- Right half of a toy footballer's helmeted head, with lit eyes. Yearly need: 200,000.
- Datum: the ear axis in the head's middle plane; x outward, y backward, z up, in mm.
- The left half meets it at x = 0. It has a 1.6 pilot, 6 deep, at y 3.5, z -11.8 for a 2 × 8 tapping screw driven from this side, and a 2.06 hole, 6 deep, at y 4.4, z 7.6.
- A visor fills an opening from the nose round to y = -7.4, between z -2.8 and 3.9; its flange lies inside the brow up to z = 5.2.
- A crest 5.4 wide sits in the roof from y -13.2 to 1.4, with a flange below.
- An eye board 16 × 9 × 1 stands upright, its rear face at y = -3.5, its middle at z = 0.7. Two 0.9 leads leave backward at z = -9.2.
- The neck stands on the chest at z = -15, in a slot 8.2 wide in front and 14.8 at y = -3.4, widening to 15.2 at y = 8.8.
- The hood behind begins at y = 13.8, and beyond x = 11.7 at y = 10.6.

Visor, crest and board all have to be held, and a head split in its middle plane can trap them as it closes. So this is a hollow half in ABS with 1.2 mm walls, drawn along x.

Two rails carry a groove for the board. It is 1.12 mm wide at its end and widens toward the seam, so the board slides in easily and ends up snug.

For the screw, a boss tied into the neck's wall has a 4.3 mm well that stops 2.6 mm short of the seam. An 8 mm screw then gets 5.4 mm of thread in the other half. One screw can't stop the halves turning on each other, so a 2 mm peg reaches 3 mm into the hole near the top.

Half of a 2.6 mm notch at the back of the neck lets the leads out. The ear is a disc of 6.6 mm radius, and the helmet's vents are sunk only 0.25 mm, so they don't break through. But a rear vent that narrowed outward and stopped on the roof couldn't leave a mould that opens along x: it would end in a lip about 0.3 mm high that faces the seam. So this vent widens outward, from y 4.2 to 9.8 at x = 2.6 to y 4 to 10 at x = 13, past the helmet's side, and ends on a level edge at z = 12, as the front one does at z = 14.3.

The part in CadQuery (millimetres):

```python
"""Right head shell. Drawn with x outward and mirrored at the end, so the result lies at negative x."""

import math
import cadquery as cq

WALL = 1.2
RIB_DRAFT = math.tan(math.radians(0.6))
GAP = 0.1  # between shells
CLEAR_D = 2.3
WELL_D = 4.3  # takes the screw's head


def polar(r, angle, about=(0, 0)):
    return about[0] + r * math.cos(math.radians(angle)), about[1] + r * math.sin(math.radians(angle))


CASE_SEAT_X = 2.6
SKULL = [(-8.7, [(0, -13.2), (5.6, -10, 2), (7.9, -4.5, 4), (8, 5, 4), (5, 9.4, 2), (0, 9.7)]),
         (-5.4, [(0, -13.9), (8.2, -9.4, 2), (10.8, -4, 4), (10.6, 6, 4), (6, 11, 2), (0, 11.3)]),
         (-1.7, [(0, -14.4), (8.9, -10, 2), (11.4, -4.3, 4), (11.3, 6.5, 4), (6.5, 11.7, 2), (0, 12)]),
         (2.3, [(0, -15.6), (9.3, -11.2, 2), (11.8, -4.3, 4), (11.8, 6.8, 4), (7, 12.4, 2), (0, 12.7)]),
         (8, [(0, -16.7), (10, -12.8, 2), (12.7, -3, 4), (13.1, 7, 4), (7.5, 13.2, 2), (0, 13.5)]),
         (9.8, [(0, -16.2), (9.4, -12.4, 2), (12.2, -3, 4), (13, 7, 4), (7.4, 13, 2), (0, 13.3)]),
         (19, [(0, -12.6), (7.6, -10, 2), (9.6, -2, 4), (10, 5.5, 4), (6, 10, 2), (0, 10.3)])]
JAW = [(-16, -9), (-4, -5.7), (14, -5.3), (14, -12), (-16, -12)]  # the cheeks' lower edge rises toward the ears
CROWN_OF_HEAD = [(-19, 7.2), (-1, 17.3), (16, 9.4)]  # (y, z) on the arc that is turned for the helmet
HELMET_AXIS_Z = -1.5
EAR_R, EAR_X = 6.6, 14.4
NECK = [(0, -8.2), (3.5, -8.1, 0.6), (4, -6.4, 0.3), (7.3, -3.4, 3), (7.5, 8.8, 2), (0, 9)]
NECK_BOTTOM = -15
LEAD_NOTCH = -9.2
NECK_SCREW = (3.5, -11.8)
HEAD_PEG = (4.4, 7.6)
VISOR = [(-18, 2), (-15, 2.2), (-11.5, 3.8), (-7.4, 3.9), (-7.4, 0.2), (-9.6, -1.2), (-11.3, -2.8, 1.5), (-13, -2.6, 1.5), (-13.9, -1.6), (-18, -1.6)]
EYE = (5.4, -11.2, 0.7)
CREST = [(0, -13.2), (2.1, -12.6, 1), (2.7, -8, 6), (1.8, 1, 1), (0, 1.4)]  # (x, y)
VENTS = [[(6, -6.5), (11, -8.5), (11, 1.8), (6, 1.5)], [(2.6, 4.2, 1), (13, 4), (13, 10), (2.6, 9.8, 1)]]  # sunk into the helmet, ahead of the ear and behind it; both widen outward, to leave the mould
EYE_BOARD = (16, 9, 1)
EYE_BOARD_Y = -3.5


def cornered(corners):
    return [(c[0], c[1], c[2] if len(c) > 2 else 0) for c in corners]


def both_sides(half):
    """A whole outline from the half that runs from the middle line back to it."""
    return [*half, *((-c[0], *c[1:]) for c in reversed(half) if c[0])]


def inward(corners):
    """The normal of each side, pointing into the outline."""
    sides = list(zip(corners, corners[1:] + corners[:1]))
    turn = math.copysign(1, sum(a[0] * b[1] - b[0] * a[1] for a, b in sides))
    return [cq.Vector(a[1] - b[1], b[0] - a[0]).normalized() * turn for a, b in sides]


def inset(corners, by):
    """The outline moved inward, by one size or by one for each side."""
    corners = cornered(corners)
    by = by if isinstance(by, list) else [by] * len(corners)
    normals, moved = inward(corners), []
    for k, (u, v, r) in enumerate(corners):
        m, n = normals[k - 1], normals[k]
        cross = m.x * n.y - m.y * n.x
        convex = math.copysign(1, m.dot(cq.Vector(*corners[(k + 1) % len(corners)][:2]) - cq.Vector(u, v)))
        radius = r and max(r - convex * min(by[k - 1], by[k]), 0.3)
        moved.append((u + (by[k - 1] * n.y - by[k] * m.y) / cross, v + (by[k] * m.x - by[k - 1] * n.x) / cross, radius))
    return moved


def outline(corners, height=0, plane="YZ"):
    """A closed wire through the corners, rounded where they have a radius."""
    corners = cornered(corners)
    wire = cq.Workplane(plane).workplane(offset=height)
    for k, (u, v, r) in enumerate(corners):
        first = last = p = cq.Vector(u, v)
        if r:
            a, b = ((cq.Vector(*c[:2]) - p).normalized() for c in (corners[k - 1], corners[(k + 1) % len(corners)]))
            half = math.acos(a.dot(b)) / 2
            first, last = p + a * (r / math.tan(half)), p + b * (r / math.tan(half))
            middle = p + (a + b).normalized() * (r / math.sin(half) - r)
        wire = wire.lineTo(first.x, first.y) if k else wire.moveTo(first.x, first.y)
        if r:
            wire = wire.threePointArc((middle.x, middle.y), (last.x, last.y))
    return wire.close()


def lofted(rows, wall=0, plane="YZ"):
    """A solid through rows of (height over the plane, outline). With a wall: the room inside it, which runs on past the last row."""
    if wall:
        middles = [[(cq.Vector(*a[:2]) + cq.Vector(*b[:2])) * 0.5 for a, b in zip(c, c[1:] + c[:1])] for _, c in rows]
        slopes = [[(q - p).dot(n) / (rows[k + 1][0] - rows[k][0]) for p, q, n in zip(middles[k], middles[k + 1], inward(rows[k][1]))] for k in range(len(rows) - 1)]
        room = []
        for k, (height, corners) in enumerate(rows):
            near = slopes[max(k - 1, 0):k + 1]
            step = wall if k == 0 else 1 if k == len(rows) - 1 else 0
            room.append((height + step, inset(corners, [max(s * step + wall * math.hypot(1, s) for s in side) for side in zip(*near)])))
        rows = room
    return cq.Workplane(obj=cq.Solid.makeLoft([outline(corners, height, plane).val() for height, corners in rows], True))


def rib(corners, root, tip):
    """An extrusion along x that narrows from its root to its tip."""
    return lofted([(root, inset(corners, 0)), (tip, inset(corners, RIB_DRAFT * abs(tip - root)))])


def slab(corners, start, end, plane="YZ"):
    return outline(corners, start, plane).extrude(end - start)


def opening(corners, start, end):
    """A cut with draft, which has its outline at end and grows toward start."""
    return lofted([(start, inset(corners, -RIB_DRAFT * abs(end - start))), (end, inset(corners, 0))])


def box(u0, u1, v0, v1):
    return [(u0, v0), (u1, v0), (u1, v1), (u0, v1)]


def boss(at, d, root, tip):
    """A round post, or the pin that cores a hole: d at its tip, with draft."""
    length = abs(tip - root)
    toward = cq.Vector(math.copysign(1, tip - root), 0, 0)
    return cq.Workplane(obj=cq.Solid.makeCone(d / 2 + RIB_DRAFT * length, d / 2, length, cq.Vector(root, *at), toward))


def rod(at, d, start, end, plane="YZ"):
    return cq.Workplane(plane).workplane(offset=start).moveTo(*at).circle(d / 2).extrude(end - start)


def tied(at, d, toward, root, tip):
    """A boss along x with a web of its own width that runs toward that angle, into a wall."""
    corner = lambda along, side: polar(side * d / 2, toward + 90, polar(along, toward, at))
    return rib([(*corner(-d / 2, 1), d / 2 - 0.2), (*corner(-d / 2, -1), d / 2 - 0.2), corner(d + 1, -1), corner(d + 1, 1)], root, tip)


def skull(wall=0):
    """Face and helmet: faceted below the brow, domed above it."""
    crown = [cq.Vector(y, z - HELMET_AXIS_Z) for y, z in CROWN_OF_HEAD]
    center = cq.Edge.makeThreePointArc(*crown).arcCenter()
    first, top, last = (p + (center - p).normalized() * wall for p in crown)
    sky = (
        cq.Workplane("YZ", origin=(0, 0, HELMET_AXIS_Z))
        .moveTo(first.x, first.y)
        .threePointArc((top.x, top.y), (last.x, last.y))
        .lineTo(last.x, 25)
        .lineTo(first.x, 25)
        .close()
        .revolve(160, (0, 0, 0), (1, 0, 0))
        .rotate((0, 0, HELMET_AXIS_Z), (0, 1, HELMET_AXIS_Z), -80)
    )
    face = lofted([(z, both_sides(half)) for z, half in SKULL], wall, "XY")
    return face.cut(sky).cut(opening(inset(JAW, 0.15 - wall), 15, -15))


def head_bodies(wall=0):
    neck = slab(inset(both_sides(NECK), wall), -20, SKULL[1][0] + 2, "XY").intersect(rib(box(-12, 12, NECK_BOTTOM + wall, 5), -1, 9))
    ear_profile = inset([(5, 0), (5, EAR_R + 0.15), (EAR_X, EAR_R, 1.5), (EAR_X, 0)], [0, wall, wall, 0])
    ear = outline(ear_profile, plane="XY").revolve(360, (0, 0, 0), (1, 0, 0))
    return skull(wall), neck, ear


wide, tall, thick = EYE_BOARD
skull_outside, neck_outside, ear_outside = head_bodies()
skull_room, neck_room, ear_room = head_bodies(WALL)
skull_middle, neck_middle, ear_middle = head_bodies(WALL / 2)

head = skull_outside.union(neck_outside).union(ear_outside)
head = head.cut(skull_room).cut(neck_room).cut(ear_room)
head = head.cut(rod((0, LEAD_NOTCH), 2.6, -7, -10, "XZ"))  # for the eyes' leads

inside = skull_middle.union(ear_middle)
for low, high in ((-7, EYE[2] - tall / 2 + 0.8), (EYE[2] + tall / 2 - 0.8, EYE[2] + tall / 2 + 1.2)):  # rails for the eye board
    head = head.union(rib(box(EYE_BOARD_Y - thick - 1.2, EYE_BOARD_Y + 1.2, low, high), EAR_X, 0).intersect(inside))
head = head.cut(opening(box(EYE_BOARD_Y - thick - 0.06, EYE_BOARD_Y + 0.06, EYE[2] - tall / 2 - GAP, EYE[2] + tall / 2 + GAP), -1, wide / 2 + GAP))

head = head.cut(opening(VISOR, -1, 13)).cut(slab(inset(both_sides(CREST), -0.05), 9, 22, "XY"))
vent_floor = skull(0.25)
for vent, above in zip(VENTS, (14.3, 12)):
    head = head.cut(slab(vent, 9, 22, "XY").cut(vent_floor).cut(rib(box(-20, 20, 0, above), 0, 20)))

for z in (4.2, 6.4):  # ribs on the nape
    head = head.union(rib(box(11, 13.6, z, z + 1), 0, 6.5))
head = head.cut(skull_room.intersect(slab(box(10, 15, 3, 9), -1, 8)))
head = head.intersect(cq.Workplane("YZ").rect(100, 100).extrude(50))

head = (
    head
    .union(tied(NECK_SCREW, WELL_D + 2, 270, 7, 0).intersect(neck_middle))
    .union(boss(HEAD_PEG, 3.4, 13, 0).intersect(skull_middle))
    .union(boss(HEAD_PEG, 2, 0.5, -3))
    .cut(boss(NECK_SCREW, WELL_D, 9, CASE_SEAT_X))
    .cut(rod(NECK_SCREW, CLEAR_D, -1, CASE_SEAT_X + 1))
)

result = head.mirror("YZ")
```
